A wheel drive in a small indoor robot swings on a plate with two ears, and this piece is the fixed half of that hinge. It stands on a flat 4 mm steel plate, held by two M6 screws from below, 80 mm apart about its middle. The hinge axis runs 10 mm above the plate, parallel to the row of screws.

At each end an M6 shoulder screw, with 11 mm of thread under its shoulder, is screwed in on that axis. The bushes in the ears, 5.5 mm long with their flanges, present these at 71 mm on either side of the middle, and the plate must swing freely between them. The worst load is about 160 N vertically, shared by both ends, with 50 N along the axis and about 50 N sideways at each end when the wheel brakes. With two to a robot, we need 120 a year.

An axis 10 mm above the plate is the centre of a 20 mm square bar, so stock section gives the height with no milling. I saw 6061 to 141 mm. That leaves 0.5 mm to the bush flange at each end, enough to swing without rattling far.

Two M6 threads go right through at ±40 mm. Each end has a blind M6, 14 mm deep for the screw's 11 mm. The end threads stop 13.5 mm short of the cross threads' edges, so they don't meet, and 7 mm of metal surrounds each of them.

The load hardly matters: 80 N vertically and 50 N sideways at an end, in the middle of the bush and so 34 mm beyond the screw, make 3.2 N m on a section that would take far more. Threads and stock size settle the bar.

The part in FreeCAD (millimetres):

```python
"""Hinge bar. The origin is its middle, on the hinge axis, which runs along y; the plate it stands on has its top at z = -10."""

import FreeCAD as App
import Part
from FreeCAD import Vector

BAR = 20  # square bar, as stocked
HINGE_HALF = 71
HINGE_SCREW_Y = 40
HINGE_PLAY = 0.5
PIVOT_THREAD = 14


def rod(d, start, end):
    start, end = Vector(start), Vector(end)
    return Part.makeCylinder(d / 2, (end - start).Length, start, end - start)


half = HINGE_HALF - HINGE_PLAY
bar = Part.makeBox(BAR, 2 * half, BAR, Vector(-BAR / 2, -half, -BAR / 2))
screws = [rod(6, (0, y, -BAR / 2), (0, y, BAR / 2)) for y in (-HINGE_SCREW_Y, HINGE_SCREW_Y)]
pivots = [rod(6, (0, end * half, 0), (0, end * (half - PIVOT_THREAD), 0)) for end in (-1, 1)]

result = bar.cut(screws + pivots)
Part.show(result)
```
